This link of a surgical robot joins two parallel axes 305 mm apart, with the cables inside. Widths run from its mid-plane. At the shoulder it turns ±120° between cheeks at ±50.5 mm. A reducer sits in its near side: 107 mm flange seated at 33 mm, 86 mm body, ten M5 on a 96 mm circle. Behind it hangs a 60 mm servo with a 79 mm flange, which comes in through the far side. A bearing ring of 100 x 10 mm lies in the far side, flush at 49 mm. At the elbow it holds an 86 mm wide link, which reaches 46 mm ahead of the axis and 54 mm behind it and folds 155° forward and 125° back, by a reducer on the near side (65 mm neck, ten M3 on a 72 mm circle in two opposite groups of five at 24° steps) and a trunnion on the far side (54 mm pilot, four M3 on a 62 mm circle). A 60 mm servo drives that reducer by a belt on 141 mm centres. With the arm upright, a 3 mm gauge pin zeroes each joint: through the shoulder's far cheek into this link, 54.5 mm below the axis, and through this link's far cheek, 31 mm behind the elbow axis. The joints peak at 217 and 82 N·m. 100 a year.

It has to be hollow for cables and servos, stiff between the axes, and curved to let the next link fold. A sand casting in A356 over two cores gives that at 100 a year, with 1.5° of draft from the mid-plane, and 1.2° on the rims of the barrel's faces. It is milled from both sides, and the two seats of each joint are bored in one set-up, so they line up.

The shoulder end is a barrel with machined faces at ±49 mm and a 12 mm wall behind the reducer's seat for its threads. The elbow end is a fork with 1.5 mm of room on each side and cheeks 7 mm thick under their pockets.

Between them the link is bowed backward. Around the middle its front stays about 14 to 21 mm ahead of the line between the axes, which leaves room for the folded link. The belt leans back by 12.3° to put the servo into the bow. The pockets in both cheeks take belt and cables under covers.

The model, in build123d:

```python
"""Upper arm."""

import math
from bisect import bisect
from collections import namedtuple
from functools import cache
from itertools import accumulate
from build123d import *

class Sizes:
    """A named group of sizes."""

    def __init__(self, **sizes):
        self.__dict__.update(sizes)


DECK = 990  # floor to the deck at the arm
J2_UP = 153  # deck to the shoulder axis
BASE_TO_J2 = 345  # mounting face to the shoulder axis
UPPER = 305  # shoulder axis to elbow axis
OFFSET = 10  # elbow axis to the forearm's roll axis
FORE = 300  # elbow axis to wrist centre
MOUNT = DECK + J2_UP - BASE_TO_J2
RANGE = dict(J1=(-170, 170), J2=(-120, 120), J3=(-155, 125), J4=(-270, 270), J5=(-120, 120), J6=(-360, 360))
LARGE = Sizes(name="Large", can=60, flange=79, square=60, flange_t=6, pcd=70, screw=4, slot=3, spigot=40, stator=54, stack=24, ends=4.5, gap=36, bearing=(12, 24, 6), lip=3,
              tail=10, brake=50, brake_l=15, encoder_l=14, tie_pcd=42, tie=3, tie_l=25, cable=5.5, plug=(16, 8, 5, 7), side_plug=7, rear_plug=15, torque=1.0, joints=("J1", "J2", "J3"))
SMALL = Sizes(name="Small", can=41, flange=53, flange_t=4, pcd=47, screw=2.5, slot=0.8, spigot=30, stator=37, stack=12, ends=3.5, gap=26, bearing=(15, 24, 5), lip=2.5,
              tail=14, brake=34, brake_l=10, encoder_l=12, tie_pcd=29, tie=2, tie_l=20, cable=4.5, plug=(14, 6, 4, 3), side_plug=3.5, rear_plug=11, torque=0.16, joints=("J4", "J5", "J6"))
NOSE_L = 9
RING_PRESS = 0.02
END_PLAY = 0.25  # behind a fork's support bearing, so that the lengths' tolerances don't clamp the balls
Gear = namedtuple("Gear", "kind size ratio rated peak grams od t pcd n screw body depth neck top out out_t out_pcd out_n out_screw hub bore")
GEARS = dict(
    J1=Gear("hollow", 25, 80, 63, 137, 2050, 115, 9, 102, 12, 4, 90, 27.5, 90, 21, 76, 18, 57, 12, 4, 35, 29),
    J2=Gear("cup", 25, 120, 87, 217, 1900, 107, 10, 96, 10, 5, 86, 35, 80, 17, 70, 13, 54, 8, 6, 26, 9),
    J3=Gear("cup", 20, 100, 40, 82, 950, 80, 6, 72, 10, 3, 0, 0, 65, 48, 50, 12, 36, 8, 5, 20, 0),
    J4=Gear("flat", 17, 80, 11, 29, 520, 72, 6, 64, 8, 3, 56, 12, 56, 16, 46, 10, 28, 8, 3, 24, 10),
    J5=Gear("flat", 17, 80, 11, 29, 460, 64, 9, 57, 6, 2.5, 40, 7.5, 50, 23, 40, 10, 22, 6, 3, 16, 0),
    J6=Gear("flat", 14, 80, 5.4, 16, 350, 53, 23, 47, 4, 2.5, 0, 0, 0, 25, 34, 10, 13, 6, 3, 16, 6))
ELBOW_GEAR = Sizes(flats=68, step=24, pilot=24, pilot_l=5)  # the flange's flats clear the cover's screws; angle between its screws; the output's pilot
Belt = namedtuple("Belt", "teeth centres")  # HTD 3M, two equal pulleys
BELTS = dict(J1=Belt(48, 96), J3=Belt(40, 141), J5=Belt(20, 99))
DRAFT = 1.5
CAST_WALL = 5
UPPER_ROWS = [(-62, -62, 62, 48, 7), (24, -56, 66, 48, 6), (60, -27, 69, 48, 5), (94, -15, 69, 48, 4.5), (138, -14, 72, 71, 7), (200, -21, 70, 71, 8), (255, -37, 59, 71, 8), (288, -46, 51, 71, 8), (UPPER + 48, -47, 47, 71, 8)]
UPPER_ROOM = [(-55, -55, 55, 24, 6), (24, -49, 60, 25, 6), (60, -21, 63, 39, 5), (94, -9, 64, 43, 5), (138, -9, 67, 44, 7), (225, -14, 66, 44, 7)]
FORK_GAP = 1.5
FORKS = dict(J2=Sizes(inner=49, floor=57, seat=64), J3=Sizes(inner=43, floor=51.5, seat=62, thread=13, window=20), J5=Sizes(inner=28, floor=40, seat=50, thread=6, window=25))
TRUNNIONS = dict(J2=Sizes(bearing=(80, 100, 10), pilot=84, flange=102, pcd=93, n=6, screw=4, bore=75),
                 J3=Sizes(bearing=(40, 52, 7), pilot=54, flange=70, pcd=62, n=4, screw=3, bore=32),
                 J5=Sizes(bearing=(40, 50, 6), pilot=51, flange=64, pcd=57, n=3, screw=2.5, bore=35))
ZERO = Sizes(d=3, depth=4, J2=(0, -54.5), J3=(TRUNNIONS["J3"].pcd / 2, 0), J5=(20, 20))
UPPER_ARM = Sizes(boss=116, wall=12, lean=12.3, clear_front=47, clear_rear=56, cover_low=126, cover_r=38, channel=46, hollow=56, screws=((37.5, -13), (35, 66), (34, 135)))
ELBOW = Sizes(boss=66, gear_boss=94, seat=146, wall=6)
HAND = Sizes(r=36, nose=57, nose_half=31, collar=61, collar_l=15, edge_r=10, seat=32, back=-23.5, wall=4, port=29)
UP = (Align.CENTER, Align.CENTER, Align.MIN)
DOWN = (Align.CENTER, Align.CENTER, Align.MAX)


def sin(degrees):
    return math.sin(math.radians(degrees))


def cos(degrees):
    return math.cos(math.radians(degrees))


def tan(degrees):
    return math.tan(math.radians(degrees))


def outline(points):
    """A flat outline through (x, y) or (x, y, corner radius)."""
    with BuildSketch() as shape:
        area = sum(a[0] * b[1] - b[0] * a[1] for a, b in zip(points, points[1:] + points[:1]))
        Polygon(*[p[:2] for p in (points if area > 0 else points[::-1])], align=None)
        for x, y, *radius in points:
            if radius:
                fillet(shape.vertices().sort_by_distance((x, y, 0))[0], radius[0])
    return shape.sketch


def section(z, front, rear, half, n, slope):
    """A link's outline at z. Both halves lean in from the parting at y = 0 by slope, the draft."""
    x, reach, edges = (front + rear) / 2, (rear - front) / 2, []
    lean = min(slope * half, 0.6 * reach)
    turns = [k * math.pi / 400 for k in range(401)]
    rise = [abs(math.sin(t)) ** (2 / n) if 0 < k < 400 else 0 for k, t in enumerate(turns)]
    for high in (half, -half):
        fine = [Vector(x + (reach - lean * r) * math.copysign(abs(math.cos(t)) ** (2 / n), math.cos(t)), high * r, z) for t, r in zip(turns, rise)]
        run = [0, *accumulate((b - a).length for a, b in zip(fine, fine[1:]))]
        spots = [(bisect(run, s := run[-1] * k / 16) - 1, s) for k in range(1, 16)]
        points = [fine[0], *(fine[i] + (fine[i + 1] - fine[i]) * ((s - run[i]) / (run[i + 1] - run[i])) for i, s in spots), fine[-1]]
        ways = [Vector(-lean, way * high, 0).normalized() * (run[-1] / 16) for way in (1, -1)]
        edges.append(Edge.make_spline(points, ways, parameters=list(range(17)), scale=False))
    return Wire(edges)


def barrel(row, way):
    """Rows that close a link's end round its joint axis."""
    z, front, rear, half, n = row
    x, r = (front + rear) / 2, (rear - front) / 2
    return [(z + way * r * (1 - math.sqrt(1 - f * f)), x - r * f, x + r * f, half * (1 - 1.3 * (1 - f) ** 5), n) for f in (0.12, 0.2, 0.3, 0.4, 0.5, 0.6, 0.7, 0.8, 0.87, 0.93, 0.97, 0.99, 1)]


def even(rows):
    """Rows at even steps, on curves that pass through the given ones and never overshoot them."""
    steps = [math.hypot(b[0] - a[0], max(abs(v - u) for u, v in zip(a[1:4], b[1:4]))) for a, b in zip(rows, rows[1:])]
    rates = [[(v - u) / h for u, v in zip(a, b)] for a, b, h in zip(rows, rows[1:], steps)]
    slopes = [rates[0], *([2 * p * q / (p + q) if p * q > 0 else 0 for p, q in zip(a, b)] for a, b in zip(rates, rates[1:])), rates[-1]]
    out, count = [], min(max(round(sum(steps) / 13), 16), 40)
    for i in range(count):
        s, k = i * sum(steps) / (count - 1), 0
        while k < len(steps) - 1 and s > steps[k]:
            s, k = s - steps[k], k + 1
        t, h = s / steps[k], steps[k]
        out.append([(1 + 2 * t) * (1 - t) ** 2 * a + t * (1 - t) ** 2 * h * p + t * t * (3 - 2 * t) * b + t * t * (t - 1) * h * q for a, b, p, q in zip(rows[k], rows[k + 1], slopes[k], slopes[k + 1])])
    return out


def sculpt(rows, round_start=False, round_end=False):
    """A smooth solid through a link's rows."""
    rows = even((barrel(rows[0], 1) if round_start else rows[:1]) + rows[1:-1] + (barrel(rows[-1], -1)[::-1] if round_end else rows[-1:]))
    beside = [(rows[max(k - 1, 0)], rows[min(k + 1, len(rows) - 1)]) for k in range(len(rows))]
    steep = [min(math.hypot(1, max(abs(b[1] - a[1]), abs(b[2] - a[2])) / (b[0] - a[0])), 4) for a, b in beside]
    return Solid.make_loft([section(*row, tan(DRAFT) * s) for row, s in zip(rows, steep)])


Cut = namedtuple("Cut", "kind places d depth")
PITCH = {2: 0.4, 2.5: 0.45, 3: 0.5, 4: 0.7, 5: 0.8, 6: 1, 8: 1.25, 10: 1.5, 12: 1.75}
LEAD_IN = 0.5
REAM_ROOM = 0.7
FLIP = Rot(180, 0, 0)


def tap_drill(d):
    return round(d - PITCH[d], 2) if d < 4 else round(d - PITCH[d] + 0.01, 1)


def drill(cuts):
    """Takes the holes out of the part that is being built."""
    for kind, places, d, depth in cuts:
        with Locations(*places):
            Cylinder(d / 2, depth, align=DOWN, mode=Mode.SUBTRACT)
            if kind == "blind tap":
                Cylinder(tap_drill(d) / 2, depth + 2 * PITCH[d], align=DOWN, mode=Mode.SUBTRACT)
            if kind == "blind ream":  # the drill goes ahead of the reamer
                Cylinder(d / 2 - 0.1, depth + REAM_ROOM, align=DOWN, mode=Mode.SUBTRACT)
                with Locations((0, 0, -depth - REAM_ROOM)):
                    Cone(0, d / 2 - 0.1, (d / 2 - 0.1) * tan(20), align=DOWN, mode=Mode.SUBTRACT)
            if kind == "fit":
                Cone(d / 2 - LEAD_IN, d / 2 + LEAD_IN, 2 * LEAD_IN, align=DOWN, mode=Mode.SUBTRACT)


def ring(pcd, n, z=0, start=0, down=False):
    return [Rot(0, 0, start + 360 * k / n) * Pos(pcd / 2, 0, z) * (FLIP if down else Location()) for k in range(n)]


def within(frame, places):
    return [frame * place for place in places]


def near(x, z, y):
    """A place on a link's near side, y from its middle, looking out."""
    return Pos(x, -y, z) * Rot(90, 0, 0)


def far(x, z, y):
    return Pos(x, y, z) * Rot(-90, 0, 0)


def chamfered(profile):
    """(radius, z) points of a turned profile given as (diameter, z) or (diameter, z, chamfer)."""
    points, out = [Vector(p[0] / 2, p[1]) for p in profile], []
    for k, p in enumerate(points):
        ends = [p + (q - p).normalized() * profile[k][2] for q in (points[k - 1], points[(k + 1) % len(points)])] if profile[k][2:] else [p]
        out += [(round(e.X, 4), round(e.Y, 4)) for e in ends]
    return [p for k, p in enumerate(out) if p != out[k - 1]]


def turned(profile, cuts=()):
    with BuildPart() as part:
        revolve(Plane.XZ * outline(chamfered(profile)), Axis.Z)
        drill(cuts)
    return part.part


def slot(long, wide):
    with BuildSketch() as shape:
        SlotOverall(long, wide)
    return shape.sketch


def servo_of(joint):
    return LARGE if joint in LARGE.joints else SMALL


def flange_screws(servo, z=0, down=False):
    return ring(servo.pcd, 4, z, 45, down)


def gear_screws(joint, z=0, down=False):
    gear = GEARS[joint]
    if joint == "J3":  # between the flats
        return [screw for k in range(gear.n // 2) for screw in ring(gear.pcd, 2, z, (k - gear.n // 4) * ELBOW_GEAR.step, down)]
    return ring(gear.pcd, gear.n, z, 180 / gear.n, down)


def flange_plan(joint, grow=0):
    with BuildSketch() as plan:
        Circle(GEARS[joint].od / 2 + grow)
        if joint == "J3":
            Rectangle(2 * GEARS[joint].od, ELBOW_GEAR.flats + 2 * grow, mode=Mode.INTERSECT)
            fillet(plan.vertices(), 6.5 + grow)
    return plan.sketch


BASE_TOP = DECK - MOUNT - GEARS["J1"].top
BASE_LEDGE = BASE_TOP - GEARS["J1"].depth - NOSE_L - 0.5 - LARGE.flange_t
BARREL_SEAT = FORKS["J2"].inner + 1 - GEARS["J2"].top
J3_SERVO = (BELTS["J3"].centres * sin(UPPER_ARM.lean), UPPER - BELTS["J3"].centres * cos(UPPER_ARM.lean))
J5_SERVO = (0, FORE - BELTS["J5"].centres)
GEAR_IN = dict(
    J1=Pos(0, 0, BASE_TOP),
    J2=near(0, 0, BARREL_SEAT),
    J3=near(0, UPPER, FORKS["J3"].floor + GEARS["J3"].t) * Rot(0, 0, UPPER_ARM.lean - 90) * FLIP,
    J4=Pos(OFFSET, 0, ELBOW.seat),
    J5=near(0, FORE, FORKS["J5"].floor + GEARS["J5"].t) * Rot(0, 0, -90) * FLIP,
    J6=Pos(0, 0, HAND.seat + SMALL.flange_t))
SERVO_IN = {joint: GEAR_IN[joint] * Pos(0, 0, -GEARS[joint].depth) for joint in ("J2", "J4")} | dict(
    J6=GEAR_IN["J6"] * Rot(0, 0, -90),  # its socket faces the trunnion
    J1=Pos(BELTS["J1"].centres, 0, BASE_LEDGE + LARGE.flange_t) * Rot(0, 0, 45),
    J3=near(*J3_SERVO, FORKS["J3"].floor + LARGE.flange_t) * Rot(0, 0, UPPER_ARM.lean + 90),
    J5=near(*J5_SERVO, FORKS["J5"].seat + SMALL.flange_t) * Rot(0, 0, 90))


def trunnion_screws(joint, z=0):
    t = TRUNNIONS[joint]
    return ring(t.pcd, t.n, z, 0 if joint == "J2" else 45 if joint == "J3" else 30)


def zero_hole(joint):
    """The gauge pin's seat in the inner link."""
    return Cut("blind ream", [far(*getattr(ZERO, joint), FORKS[joint].inner)], ZERO.d, ZERO.depth)


def cheek_cuts(joint, z):
    """The far cheek's bore and threads for its trunnion."""
    t, fork = TRUNNIONS[joint], FORKS[joint]
    floor, wall = far(0, z, fork.floor), fork.floor - fork.inner - FORK_GAP
    return [Cut("fit", [floor], t.pilot, wall + 1), Cut("tap", within(floor, trunnion_screws(joint)), t.screw, wall + 1),
            Cut("ream", [Pos(0, 0, z) * far(*getattr(ZERO, joint), fork.floor)], ZERO.d, wall + 1)]


def belt_cheek_cuts(joint, z, servo_at):
    """The near cheek's seats for reducer and servo, and the cable window opposite the servo."""
    gear, servo, fork = GEARS[joint], servo_of(joint), FORKS[joint]
    wall = fork.floor - fork.inner - FORK_GAP
    servo_window = [SERVO_IN[joint] * Pos(x, 0, -servo.flange_t) for x in ((-servo.slot / 2, 0, servo.slot / 2) if servo is LARGE else (0,))]
    return [Cut("fit", [near(0, z, fork.floor)], gear.neck, wall + 1), Cut("tap", within(GEAR_IN[joint], gear_screws(joint, gear.t, down=True)), gear.screw, wall + 1),
            Cut("open", [*servo_window, far(*servo_at, fork.floor)], servo.can + 1, fork.window),
            Cut("blind tap", within(SERVO_IN[joint], flange_screws(servo, -servo.flange_t)), servo.screw, fork.thread)]


def take_both_sides(plan, y):
    """Cuts a plan, drawn in x and z, out of both sides of a link from y outward."""
    extrude(Plane.XZ.offset(y) * plan, amount=40, dir=(0, -1, 0), mode=Mode.SUBTRACT)
    extrude(Plane.XZ.offset(-y) * plan, amount=40, dir=(0, 1, 0), mode=Mode.SUBTRACT)


@cache
def upper_skin():
    return sculpt(UPPER_ROWS, round_start=True, round_end=True)


def upper_gap_plan(drop=0):
    """What the elbow sweeps between the cheeks: a ridge whose flanks lie at the ends of its range."""
    fore, back = -RANGE["J3"][0] - 90, RANGE["J3"][1] - 90
    rising = lambda x: UPPER - (UPPER_ARM.clear_front + drop) / cos(fore) + x * tan(fore)
    falling = lambda x: UPPER - (UPPER_ARM.clear_rear + drop) / cos(back) - x * tan(back)
    peak = (falling(0) - rising(0)) / (tan(fore) + tan(back))
    return outline([(-35, rising(-35)), (peak, rising(peak), 16 - drop), (85, falling(85)), (85, UPPER + 60), (-60, UPPER + 60), (-60, rising(-35))])


def upper_gap():
    return extrude(Plane.XZ * upper_gap_plan(), amount=FORKS["J3"].inner + FORK_GAP, both=True, mode=Mode.PRIVATE)


@cache
def upper_room():
    with BuildPart() as room:
        add(sculpt(UPPER_ROOM, round_start=True))
        extrude(Plane.XZ * upper_gap_plan(CAST_WALL), amount=60, both=True, mode=Mode.SUBTRACT)
        with Locations(near(0, 0, BARREL_SEAT - UPPER_ARM.wall)):  # wall for the reducer's screws
            Cylinder(UPPER_ARM.boss / 2 + 2, 30, align=UP, mode=Mode.SUBTRACT)
    return room.part


UPPER_BELT_LINE = Pos(0, UPPER) * Rot(0, 0, UPPER_ARM.lean - 90)  # in the side view: x runs from the elbow axis to the servo
UPPER_COVER_SCREWS = [tuple((UPPER_BELT_LINE * Pos(along, s * across)).position)[:2] for across, along in UPPER_ARM.screws for s in (-1, 1)]


def belt_slot(joint, width):
    return Pos(BELTS[joint].centres / 2, 0) * slot(BELTS[joint].centres + width, width)


def servo_pocket_plan():
    with BuildSketch() as plan:
        Rectangle(LARGE.square + 2 + LARGE.slot, LARGE.square + 2)
        SlotOverall(LARGE.flange + 1.5 + LARGE.slot, LARGE.flange + 1.5, mode=Mode.INTERSECT)
        fillet(plan.vertices(), 6.5)
    return plan.sketch


def upper_pocket_plan():
    with BuildSketch() as plan:
        add(belt_slot("J3", UPPER_ARM.channel))
        Circle(TRUNNIONS["J3"].flange / 2 + 0.5)
        add(flange_plan("J3", 0.5))
        add(Pos(BELTS["J3"].centres, 0) * servo_pocket_plan())
    return UPPER_BELT_LINE * plan.sketch


def upper_seat_plan(grow=0):
    low, r = UPPER_ARM.cover_low - grow, UPPER_ARM.cover_r + grow
    return outline([(-8 - grow, low, r), (72 + grow, low, r), (76 + grow, UPPER + 55), (-72 - grow, UPPER + 55)])


def upper_cuts():
    gear, fork, (_, outside, width) = GEARS["J2"], FORKS["J2"], TRUNNIONS["J2"].bearing
    return [Cut("sink", [near(0, 0, fork.inner)], gear.od + 1, fork.inner - BARREL_SEAT), Cut("fit", [near(0, 0, BARREL_SEAT)], gear.body, 16),
            Cut("tap", within(GEAR_IN["J2"], gear_screws("J2")), gear.screw, 14),
            Cut("fit", [far(0, 0, fork.inner)], outside - RING_PRESS, width + END_PLAY), Cut("open", [far(0, 0, fork.inner - width)], outside - 8, 24),
            *belt_cheek_cuts("J3", UPPER, J3_SERVO), *cheek_cuts("J3", UPPER), zero_hole("J2"),
            Cut("blind tap", [side(x, z, FORKS["J3"].seat) for side in (near, far) for x, z in UPPER_COVER_SCREWS], 3, 6.5)]


def upper_boss():
    """The machined faces of the barrel stand just proud of the skin."""
    r, face = UPPER_ARM.boss, FORKS["J2"].inner
    return Rot(90, 0, 0) * turned([(0, -face), (r, -face), (r + 2, 0), (r, face), (0, face)])


with BuildPart() as arm:
    add(upper_skin())
    add(upper_boss())
    add(upper_gap(), mode=Mode.SUBTRACT)
    add(upper_room(), mode=Mode.SUBTRACT)
    take_both_sides(upper_seat_plan(0.5), FORKS["J3"].seat)
    take_both_sides(upper_pocket_plan(), FORKS["J3"].floor)
    drill(upper_cuts())

result = arm.part
```
